Two M4 cap screws hold an aluminium bracket to a slotted bar, and the fitter shifts the bracket under them to reset the tool. The screws run in two long open slots. We need something between heads and bracket so that the aluminium isn't crushed.

- Screws: 10 mm apart, heads 7 mm across, tightened to 2 N m.
- Bracket: 20 mm wide and 8 thick, edges broken by 0.6; slots 4.5 wide and 10 apart.
- The screws are 16 mm long. Their nut's thread begins 1.6 mm below the bracket's underside, and at least 4 mm of it must be filled.
- Reset many times, in a dry hall.
- Quantity: 200 a year, four to a tool.

At 2 N m an M4 screw pulls about 2.5 kN. A bare head touches only some 9 mm² beside a 4.5 slot, which makes about 270 MPa: enough to dent aluminium. Separate 9 mm washers would bring that to 100 MPa. One plate across both slots rests on about 98 mm² for the two screws, so around 50 MPa, and it is a single piece to handle.

It is 20 x 10 mm, as wide as the bracket, with two 4.5 holes 10 apart and corners of R 1.5. The screw length sets the thickness: 16 - 8 - 1.6 - 4 leaves 2.4 at most, so I take 2 mm sheet.

Mild steel stands up to the turning heads. The outline is flat, so it is laser-cut, then tumbled and zinc plated.

The part in build123d (millimetres):

```python
"""Small bridging plate."""

from types import SimpleNamespace as Sizes
from build123d import *

PROFILE = 25
ADAPTER_T = 10
FLANGE_T = 20
ISO_SINK_DEEP = 7
WRIST_SCREW_L = 16
M4 = Sizes(d=4, pitch=0.7, drill=3.3, clear=4.5, washer=0.8)
M5 = Sizes(d=5, pitch=0.8, drill=4.2, clear=5.5, washer=1, sink=10)
G18 = Sizes(d=9.73, pitch=0.907, drill=8.8)  # G1/8, ISO 228
G14 = Sizes(d=13.16, pitch=1.337, drill=11.8)  # G1/4, ISO 228
CROSS_T = 6
FLANGE_Z = WRIST_SCREW_L + ISO_SINK_DEEP - FLANGE_T
SPINE_Z = FLANGE_Z + FLANGE_T + ADAPTER_T + PROFILE / 2
CROSS_Z = SPINE_Z + PROFILE / 2
BAR_Z = CROSS_Z + CROSS_T + PROFILE / 2
FRONT = Sizes(name="Front bar", y=-175, length=310)
MIDDLE = Sizes(name="Middle bar", y=-26, length=425)
REAR = Sizes(name="Rear bar", y=190, length=440)
SMALL = Sizes(
    name="Small", side=1,  # its brackets lie on the bars
    width=20, thick=8, tail=82, bolt_y=11.5, bolt_l=20, screw=M4, screw_l=16, slots=10, slot_from=20, travel=55, bridge_w=10, bridge_t=2,
    shaft=14, shaft_l=45, root=1.2, lug_r=8.5, lug_t=8, foot=16, pinch_z=9, pinch_l=16,
    head_w=17, head_top=10, head_flat=13, tube_hex=10, hex=13, hex_h=6,
    cup=20, cup_h=23, fold=6.5, waist=11, neck=11, crest=0.7, pull=11,  # pull: N at -60 kPa, as sold
    shaft_bore=10, trunnion=10, tube_port=M5, tube_thread=4, tube_tap=6, way=4.2, orifice=2.5,  # inside arm and head
    cup_port=G18, stub=7, relief=(8.4, 1.5), spigot=5, barb=6.2, barb_l=2, suction=2.5, neck_l=4.5, tight=0.8, skin=1.6,  # inside nipple and cup
)
LARGE = Sizes(
    name="Large", side=-1,  # its brackets hang under the bars
    width=25, thick=10, tail=98, bolt_y=14.5, bolt_l=25, screw=M5, screw_l=20, slots=12.5, slot_from=25, travel=65, bridge_w=12, bridge_t=3,
    shaft=20, shaft_l=50, root=1.5, lug_r=12, lug_t=9, foot=19, pinch_z=13, pinch_l=20,
    head_w=23, head_top=14, head_flat=18, tube_hex=13, hex=17, hex_h=4.5,
    cup=32, cup_h=37.5, fold=10, waist=21, neck=18, crest=1.2, pull=27,
    shaft_bore=14, trunnion=14, tube_port=G18, tube_thread=6, tube_tap=8, way=5, orifice=4,  # inside arm and head
    cup_port=G14, stub=9, relief=(11.3, 2), spigot=8, barb=9.4, barb_l=3, suction=4, neck_l=7, tight=1.2, skin=2,  # inside nipple and cup
)
BRIDGE_R = 1.5
END_PLAY = 0.3
SEAL_T = 1
ARMS = [Sizes(name=name, size=size, bar=bar, x=x, reach=reach, height=height, turn=turn, tilt=tilt, swivel=swivel) for name, size, bar, x, reach, height, turn, tilt, swivel in (
    ("front left", SMALL, FRONT, -119, 26, 45, 156, 29, 15),
    ("front right", SMALL, FRONT, 119, 26, 44, 31, -30, 163),
    ("inner left", SMALL, REAR, -42, 35, 55, 83, -35, 208),
    ("inner right", SMALL, REAR, 42, 35, 55, 88, 23, -42),
    ("middle left", LARGE, MIDDLE, -185, 31, 26, 294, -19, 157),
    ("middle right", LARGE, MIDDLE, 185, 31, 23, 247, 31, -35),
    ("rear left", LARGE, REAR, -192, 35, 28, 114, 29, 17),
    ("rear right", LARGE, REAR, 192, 35, 28, 60, -30, 165),
)]
FITTING_REACH = 19
ELBOW_AXIS = 12.5
FLIP = Rot(180, 0, 0)


def trunnion_end(s):
    return s.head_w / 2 + s.lug_t + END_PLAY


ELBOW_MOUTH = Location((FITTING_REACH, 0, ELBOW_AXIS), (0, 90, 0))
ALONG_X = Location(Plane.YZ)
for a in ARMS:
    s = a.size
    a.seat = Pos(a.x, a.bar.y, BAR_Z) * (Location() if s.side > 0 else FLIP) * Pos(0, 0, PROFILE / 2)  # on the bar's face
    a.bracket = a.seat * Pos(0, a.reach, s.thick / 2)
    a.bolt = a.bracket * Pos(-s.width / 2, s.bolt_y, 0) * Rot(0, -90, 0)
    a.pivot = Pos(a.x, a.bar.y + s.side * a.reach, BAR_Z + PROFILE / 2 + a.height) * Rot(0, 0, a.turn)
    a.pinch = a.pivot * Pos(s.head_w / 2 + s.lug_t / 2, s.lug_r, -s.pinch_z) * Rot(-90, 0, 0)
    a.head = a.pivot * Rot(a.tilt, 0, 0)
    a.nipple = a.head * Pos(0, 0, s.head_top + SEAL_T)
    a.cup = a.nipple * Pos(0, 0, s.hex_h)
    a.elbow = a.pivot * Pos(trunnion_end(s), 0, 0) * Rot(a.swivel, 0, 0) * ALONG_X
    a.mouth = a.elbow * ELBOW_MOUTH
SMALL.arms, LARGE.arms = ([a for a in ARMS if a.size is s] for s in (SMALL, LARGE))
s = SMALL

with BuildPart() as plate:
    with BuildSketch():
        RectangleRounded(s.width, s.bridge_w, BRIDGE_R)
    extrude(amount=s.bridge_t)
    with GridLocations(s.slots, 0, 2, 1):
        Hole(s.screw.clear / 2)

result = plate.part
```
